A cargo drone lands on two runners, one each side, and we need the runner. Yearly need: 2,000.

- Four upright posts, 5 mm in diameter and tapped M3 in their lower ends, stand on it. From the runner's centre, x outward and y forward, they are at (-2.55, ±102.9) and (3.11, ±108.5) mm.
- Nothing may project below it, since it slides on grass and gravel.
- The loaded aircraft weighs 4.77 kg. At worst one runner comes down on a single stone anywhere between the posts and carries half of that, 23.4 N.
- The same part should serve left and right.
- Mass counts, as on any aircraft. It is used in dry weather.

On level ground the posts stand straight on the runner and it hardly bends, so the stone decides its section. I rout it from 3 mm phenolic laminate, 19 mm wide and about 235 mm long.

Four slots of 28 x 4.5 mm along the middle take out about a tenth of the mass and leave 14.5 mm of width. With the stone at the end of a slot near mid-span, the moment is about 1,200 N mm on a section modulus of 21.8 mm³. That gives 55 MPa against about 100 for the laminate.

The screws are countersunk from below. Their seats are 1.8 mm deep, which leaves 1.2 mm of laminate under each head. The ends are cut at 45 degrees, parallel to each pair of holes, and rounded to 4.5 mm. The hole pattern is the same fore and aft, so turning the part end for end serves the other side.

The model, in build123d:

```python
"""Skid."""

import math
from build123d import *

SIDES = (1, -1)
SKID_T = 3
M3_CLEAR = 3.2
M3_SINK = 6.8
ROUTED_R = 1.5
LUG_HOLES = [(136, 9.5), (144, 9.5)]
SKID_X, SKID_END = 92, [(-9.5, 105), (9.5, 124)]
SKID_SLOT_Y, SKID_SLOT = (19, 60), (28, 4.5)


def aft(points):
    """The points mirrored from the front half to the rear one, in running order."""
    return [(x, -y) for x, y in reversed(points)]


def on_arm(u, v):
    """The aircraft's x and y of a place u along and v across a line at 45 degrees from its centre; the runner's centre is at x = SKID_X."""
    return (u - v) / math.sqrt(2), (u + v) / math.sqrt(2)


def rounded(points, radius=ROUTED_R):
    """A polygon with every corner rounded."""
    area = sum(a[0] * b[1] - a[1] * b[0] for a, b in zip(points, points[1:] + points[:1]))
    with BuildSketch(mode=Mode.PRIVATE) as outline:
        Polygon(*(points if area > 0 else points[::-1]), align=None)
        fillet(outline.vertices(), radius)
    return outline.sketch


LUG_SCREWS = [on_arm(*hole) for hole in LUG_HOLES]

with BuildPart() as skid:
    with BuildSketch():
        add(rounded(SKID_END + aft(SKID_END), 4.5))
        with Locations(*[(0, side * y) for y in SKID_SLOT_Y for side in SIDES]):
            SlotOverall(*SKID_SLOT, rotation=90, mode=Mode.SUBTRACT)
    extrude(amount=SKID_T)
    with Locations(*[Location((x - SKID_X, side * y, 0), (180, 0, 0)) for x, y in LUG_SCREWS for side in SIDES]):
        CounterSinkHole(M3_CLEAR / 2, M3_SINK / 2, counter_sink_angle=90)

result = skid.part
```
